Dishes stand on this tray while a robot carries them through a restaurant. It lies on a steel frame; datum is the tray's middle on the frame's flat top, y rearward, in mm. The frame has M4 threads at x ±130, y ±165, and two windows up to 90 long under the tray. At the sides its edges turn up to 18.5 high, with outer faces at x ±207, from y −137 to 165; screw heads stand 3 proud inside them. Pillar faces at x ±209 limit the width there. A loose silicone mat 2 thick covers the floor and any fasteners. The tray carries 10 kg, sometimes on one small foot, and needs at least 300 × 350 of flat floor. It sees spills, hot plates and daily wiping. The maker needs 9,000 a year.

The frame's upturned edges and screw heads must vanish under something smooth, so the tray has a hollow rim that drops over them. Its top is 22 mm above the frame along the sides, which clears the 18.5 mm edges and stops plates from sliding off. At front and rear it falls to 7 mm, so dishes lift out easily. The rim's outer wall is open where the frame passes to the pillars.

At 9,000 a year, injection moulding suits this shape; PC-ABS is tough and wipes clean. The tray is 417 × 436 mm, with a dish floor of 389 × 408 mm and a shallow notch in its front edge.

The floor is 3 mm thick. With 100 N on one foot over a 90 mm window, a strip 90 mm wide sees 2,250 N mm over 135 mm³, or 17 MPa. The rim's walls are 2.4 mm, and 2.1 mm on the slope at the rear. Each side opening runs back to y 166, so the rim's top stays high to y 170, and falls from there to its foot at y 199. If it fell from y 160, only 0.1 mm would be left above the opening's rear end; that edge wouldn't fill in the mould and would be sharp. Four countersunk screws lie flush under the mat, so no dirt gathers round their heads.

CAD program (FreeCAD, mm):

```python
"""Tray. z = 0 is the mat's top, 5 above the datum on the frame's flat top."""

import math
import FreeCAD as App
import Part
from FreeCAD import Vector

WALL = 3
DRAFT = 1
TRAY_W = 417
TRAY_D = 436
TRAY_R = 62
TRAY_Y = -5
NOTCH_W, NOTCH_D, NOTCH_RAMP = 150, 15, 26
SKIRT, LIP, SIDE_LIP = 8, 2, 17
SIDE_LIP_FROM, SIDE_LIP_TO, SIDE_LIP_RAMP, SIDE_LIP_FOOT = -140, 170, 52, 199  # the top stays high past the side openings, which end at y 166
RIM_W, RIM_WALL, PAD_T = 12, 2.4, 2
RIM_R = RIM_WALL / 2  # in the hollow rim, and at the foot of the dish
TRAY_SCREWS = [(x, y) for x in (-130, 130) for y in (-165, 165)]
CLEAR = {3: 3.4, 3.5: 4, 4: 4.5, 5: 5.5, 6: 6.6}
SIGNS = (1, -1)
FRAME_Y0 = -142
FRAME_Y1 = 160


def slope(degrees):
    return math.tan(math.radians(degrees))


def rounded(corners):
    """A closed wire through (point, radius) corners; radius 0 leaves a corner sharp."""
    points = [point for point, radius in corners]
    ends, arcs = [], []
    for i, (point, radius) in enumerate(corners):
        if radius == 0:
            ends.append((point, point))
            arcs.append(None)
            continue
        back = (points[i - 1] - point).normalize()
        ahead = (points[(i + 1) % len(points)] - point).normalize()
        half = back.getAngle(ahead) / 2
        reach = radius / math.tan(half)
        start, end = point + back * reach, point + ahead * reach
        middle = point + (back + ahead).normalize() * (radius / math.sin(half) - radius)
        ends.append((start, end))
        arcs.append(Part.Arc(start, middle, end).toShape())
    edges = []
    for i, arc in enumerate(arcs):
        if arc:
            edges.append(arc)
        edges.append(Part.LineSegment(ends[i][1], ends[(i + 1) % len(ends)][0]).toShape())
    return Part.Wire(edges)


def tray_outline(width, inset, z):
    """A tray from above, with the notch in its front edge."""
    side, front, mouth = width / 2 - inset, inset - TRAY_D / 2, NOTCH_W / 2 + inset / 4
    return rounded([
        (Vector(side, front, z), TRAY_R - inset),
        (Vector(side, -front, z), TRAY_R - inset),
        (Vector(-side, -front, z), TRAY_R - inset),
        (Vector(-side, front, z), TRAY_R - inset),
        (Vector(-mouth, front, z), 32 - inset),
        (Vector(NOTCH_RAMP - mouth, front + NOTCH_D, z), 18 + inset),
        (Vector(mouth - NOTCH_RAMP, front + NOTCH_D, z), 18 + inset),
        (Vector(mouth, front, z), 32 - inset),
    ])


def tray_loft(width, inset, low, high, draft):
    """A tray's outline from one height to another, leaning in by a draft."""
    return Part.makeLoft([tray_outline(width, inset, low), tray_outline(width, inset + (high - low) * slope(draft), high)], True, True)


def dish(width, inset, floor, radius):
    """A tray's hollow, or its underside, with a round foot."""
    body = tray_loft(width, inset, floor, SIDE_LIP + 2, -6)
    return body.makeFillet(radius, [e for e in body.Edges if e.CenterOfMass.z < floor + 0.01])


def under_rim(drop=0):
    """What lies under the top of a tray's rim, which is low at both ends and high along the sides."""
    end, low, high = TRAY_D / 2 + 5, LIP - drop, SIDE_LIP - drop
    side = rounded([
        (Vector(-TRAY_W, -end, -40), 0),
        (Vector(-TRAY_W, end, -40), 0),
        (Vector(-TRAY_W, end, low), 0),
        (Vector(-TRAY_W, SIDE_LIP_FOOT, low), 16),
        (Vector(-TRAY_W, SIDE_LIP_TO, high), 16),
        (Vector(-TRAY_W, SIDE_LIP_FROM, high), 16),
        (Vector(-TRAY_W, SIDE_LIP_FROM - SIDE_LIP_RAMP, low), 16),
        (Vector(-TRAY_W, -end, low), 0),
    ])
    return Part.Face(side).extrude(Vector(2 * TRAY_W, 0, 0))


def tray_skin(width):
    skin = tray_loft(width, 0, -SKIRT - 1, SIDE_LIP + 1, 1.5 * DRAFT).common(under_rim()).removeSplitter()
    skin = skin.cut(dish(width, RIM_W + 2, -PAD_T, RIM_R))
    radius, down = CLEAR[4] / 2, Vector(0, 0, -1)
    for x, y in TRAY_SCREWS:  # ISO 10642 M4, under the pad
        top = Vector(x, y, -PAD_T)
        skin = skin.cut(Part.makeCylinder(radius, WALL + 1, top, down))
        skin = skin.cut(Part.makeCone(4.6, radius, 4.6 - radius, top, down))
    return skin.removeSplitter()


def is_wall(face):
    u0, u1, v0, v1 = face.ParameterRange
    return abs(face.normalAt((u0 + u1) / 2, (v0 + v1) / 2).z) < 0.2


def tray_core(width):
    """The underside: the rim is hollow, and its outer wall is open where the frame passes."""
    opening = SIDE_LIP - RIM_WALL if width == TRAY_W else -PAD_T - WALL + 0.2
    core = tray_loft(width, RIM_WALL, -SKIRT - 1, SIDE_LIP, 1.5 * DRAFT).common(under_rim(RIM_WALL)).removeSplitter()
    core = core.cut(dish(width, RIM_W + 2 - RIM_WALL + 0.3, -PAD_T - WALL, WALL)).removeSplitter()
    walls = [face for face in core.Faces if is_wall(face)]
    core = core.makeFillet(RIM_R, [edge for face in walls for edge in face.Edges if min(v.Z for v in edge.Vertexes) > LIP - RIM_WALL - 0.1])
    middle, half = (FRAME_Y0 + FRAME_Y1) / 2 - TRAY_Y, (FRAME_Y1 - FRAME_Y0 + 5) / 2
    bottom, height = -SKIRT - 1, opening + SKIRT + 0.9
    half_top = half - height / slope(87)
    for s in SIGNS:
        x = s * width / 2 - RIM_WALL - 2
        profile = Part.makePolygon([
            Vector(x, middle - half, bottom),
            Vector(x, middle + half, bottom),
            Vector(x, middle + half_top, bottom + height),
            Vector(x, middle - half_top, bottom + height),
            Vector(x, middle - half, bottom),
        ])
        core = core.fuse(Part.Face(profile).extrude(Vector(2 * (RIM_WALL + 2), 0, 0))).removeSplitter()
    return core.fuse(Part.makeBox(600, 600, 60 - SKIRT, Vector(-300, -300, -60))).removeSplitter()


skin = tray_skin(TRAY_W)
core = tray_core(TRAY_W)

result = skin.cut(core).removeSplitter()
Part.show(result)
```
